A hand tiller steers a vehicle through an upright pin. The hub joins the tiller's flat base to that pin.

Heights are from the pin's shoulder:
- Pin: 30 mm in diameter, 31.5 mm long above the shoulder with a 1 mm chamfer at its end, and with a parallel key 8 x 7 x 22 sunk 4 mm into it. The key faces the vehicle's right side when the tiller points straight to the rear.
- A 40 mm cap, screwed to the pin's end, must clamp the hub against the shoulder.
- Tiller base: 12 mm steel plate, its underside 10 mm up, bored to suit the hub and welded to it.
- Below the plate the hub dips into a 68 mm bore.

Steering takes up to 120 N m. Someone leaning on the folded tiller presses down with 500 N, 590 mm from the axis. No rocking may develop in years of hire.

Leaning on the tiller matters more than steering with it. It tips the hub on its pin with 500 × 0.59 = 295 N m. The hub is 32 mm long, but between the 0.8 mm chamfer at the bore's foot and the pin's own at its end they touch over 31.5 − 0.8 − 1 = 29.7 mm. Spread along that much of a 30 mm bore, the edge pressure is 6 × 295,000 / (30 × 29.7²) = 67 MPa, which S355 bears without wearing loose.

The length of 32 mm is also 0.5 mm more than the pin's, so the cap seats on the hub and pulls it tight against the shoulder.

The hub is turned from thick tube to 50 mm outside. The keyway reaches 18.3 mm from the axis and leaves 6.7 mm of wall behind it. Steering puts 120 / 0.015 = 8 kN on the key's side.

Welding to the plate would pull a finished bore out of round. The bore and the broached keyway are therefore made afterwards.

CAD program (CadQuery, mm):

```python
"""Tiller hub."""

import cadquery as cq

KINGPIN_END_D = 30
TILLER_HUB_D, TILLER_HUB_Z, TILLER_KEY, KEY_SEAT = 50, (782, 814), (8, 7, 22), 4  # parallel key to DIN 6885

KEYWAY_TO = KINGPIN_END_D / 2 - KEY_SEAT + TILLER_KEY[1] + 0.3

bore, r, length = KINGPIN_END_D / 2, TILLER_HUB_D / 2, TILLER_HUB_Z[1] - TILLER_HUB_Z[0]
hub = (
    cq.Workplane("XY")
    .circle(r)
    .circle(bore)
    .extrude(length)
    .faces("<Z or >Z")
    .edges(cq.selectors.RadiusNthSelector(1))
    .chamfer(1)
    .faces(">Z")
    .edges(cq.selectors.RadiusNthSelector(0))
    .chamfer(0.5)
    .faces("<Z")
    .edges(cq.selectors.RadiusNthSelector(0))
    .chamfer(0.8)
)
keyway = cq.Workplane("XY").box(KEYWAY_TO, TILLER_KEY[0], length, centered=(False, True, False))

result = hub.cut(keyway)
```
